One technician lifts the lid of a benchtop fermenter by two of these, so 400 are needed a year. Each is welded into a foot whose top is 10 mm above the lid, in two sockets 5.1 mm wide, 6 mm deep and 32 mm apart, on a line square to the radius at 73 mm from the lid's axis. Fingers must get under it although glands fill the lid out to radius 51 mm, it may not pass radius 97 mm, where the stand's base ends, and it has to carry the whole lid of 4.5 kg, 44 N, if one hand takes it all, and bear steam at 121 °C.

One finger and 44 N need no more than a bent rod. I bend 5 mm round 304, which fits the sockets, bears steam and welds to the foot.

The legs rise straight for 4 mm above the foot and then lean outward by 30°. This brings the bar 10.5 mm further out, to radius 83.5, away from the glands and still well inside the base. Its centre is 30 mm above the foot, so the opening under it is about 27 mm wide and 28 mm high.

The top corners have a centre-line radius of 8 mm, which leaves 16 mm of straight bar between them. The lean is bent to a radius of 30 mm.

With the whole lid on one handle, the bar sees at most 44 × 32 / 4 = 352 N mm. A 5 mm rod has a section modulus of 12.3 mm³, so that is 29 MPa, far below what 304 bears.

The part in build123d (millimetres):

```python
"""Handle. The origin is the lower end of one leg, on its socket's floor 4 mm above the lid; +x points away from the lid's axis, and the other leg stands at y = 32."""

"""Rod or tube from the origin along +z, first bend toward +x: (feed), (angle, radius) or ("turn", angle)."""

from build123d import *

CUT = Mode.SUBTRACT
HANDLE_D, HANDLE_SPAN, HANDLE_SUNK, HANDLE_RISE, HANDLE_LEAN, HANDLE_SWEEP, HANDLE_ARM, HANDLE_CORNER = 5, 32, 6, 4, 30, 30, 5, 8
HANDLE_LEG = [(HANDLE_SUNK + HANDLE_RISE,), (HANDLE_LEAN, HANDLE_SWEEP), (HANDLE_ARM,)]
HANDLE_PATH = [*HANDLE_LEG, ("turn", 90), (90, HANDLE_CORNER), (HANDLE_SPAN - 2 * HANDLE_CORNER,), (90, HANDLE_CORNER), ("turn", -90), *HANDLE_LEG[::-1]]
moves = HANDLE_PATH
d = HANDLE_D
wall = 0

frame, path = Location(), []
for move in moves:
    if move[0] == "turn":
        frame *= Rot(0, 0, move[1])
    elif len(move) == 1:
        path.append(Edge.make_line(frame.position, (frame := frame * Pos(0, 0, move[0])).position))
    else:
        half = Pos(move[1], 0, 0) * Rot(0, move[0] / 2, 0) * Pos(-move[1], 0, 0)
        path.append(Edge.make_three_point_arc(frame.position, (frame * half).position, (frame := frame * half * half).position))
with BuildPart() as piece:
    with BuildSketch():
        Circle(d / 2)
        if wall:
            Circle(d / 2 - wall, mode=CUT)
    sweep(path=Wire(path))

result = piece.part
```
